- Braces an upright plate against tipping away from the bed of a linear slide. Two per slide, 6,000 a year.
- Datum: centre of the block's footprint on the bed, z up, +x toward the plate.
- The plate's face is at x = 7.5. One M5 screw comes through it at y = 0, z = 7.5 and reaches 11.5 into the block.
- Two M5 screws come up through the bed at x = 0, y = ±6 and reach 10.2 above it.
- Load: at worst the plate pulls with 2.2 kN along +x, at the height of its screw.
- Room: a shoulder on the bed begins at x = −8, and a buffer passes overhead at z = 18. To one side the bed ends 11.5 from the block's centre. On the other a nut's round flange, 48 across, passes at the end of travel, with its axis 34.5 from the block's centre and at z = 25.
- Indoors, dry.

The block must turn a pull on one face into a hold on another, in very little room. A plain 15 × 23 × 15 block of 6061-T6 does it, sawn from bar, milled all round, tapped and anodised.

The thread toward the plate goes right through, so it needs no blind depth. The two threads from below are 11.5 deep, and with the drill's run-out they use 13.5 of the 15 height. They pass the cross thread with 1 mm of metal between, which the 12 spacing of the screws leaves. A 118° drill point would go 1.3 deeper than the 13.5 and leave only 0.2 under the top, so the two holes must be drilled with a 140° point, which leaves 0.7.

At 2.2 kN the plate's M5 screw sees 2,200 / 14.2 = 155 MPa. The block holds on the bed by friction. At a coefficient of 0.2 that takes 5.5 kN in each lower screw, so these must be tightened fully.

All edges of the top and underside are broken 0.4, so the block sits flat.

The model, in FreeCAD:

```python
"""Foot block."""

import FreeCAD as App
import Part
from FreeCAD import Vector

PITCH = {2: 0.4, 3: 0.5, 4: 0.7, 5: 0.8, 6: 1.0}
RUN_OUT = 2.5  # pitches of tap drill under a blind thread
EDGE = 0.4  # edge break
SIDES = (-1, 1)
FOOT = 15
FOOT_L = 23
FOOT_PITCH = 12
FOOT_THREAD = 11.5


def hole(shape, point, way, diameter, depth):
    """Bore from a point on a face whose outward direction is way."""
    return shape.cut(Part.makeCylinder(diameter / 2, depth, point, -way))


def seat(shape, point, way, diameter, depth, lead_in):
    """A bore with a chamfered mouth."""
    shape = hole(shape, point, way, diameter, depth)
    return shape.cut(Part.makeCone(diameter / 2 + lead_in, diameter / 2, lead_in, point, -way))


def tapped_hole(shape, point, way, size, depth, blind=True):
    shape = seat(shape, point, way, size, depth, EDGE / 2)
    if blind:
        shape = hole(shape, point, way, size - PITCH[size], depth + RUN_OUT * PITCH[size])
    return shape


block = Part.makeBox(FOOT, FOOT_L, FOOT, Vector(-FOOT / 2, -FOOT_L / 2, 0))
# edges of the top and bottom faces
block = block.makeChamfer(
    EDGE, [edge for edge in block.Edges if abs(edge.CenterOfMass.z - FOOT / 2) > FOOT / 4]
)
block = tapped_hole(block, Vector(FOOT / 2, 0, FOOT / 2), Vector(1, 0, 0), 5, FOOT, blind=False)
for s in SIDES:
    block = tapped_hole(block, Vector(0, s * FOOT_PITCH / 2, 0), Vector(0, 0, -1), 5, FOOT_THREAD)

result = block
Part.show(result)
```
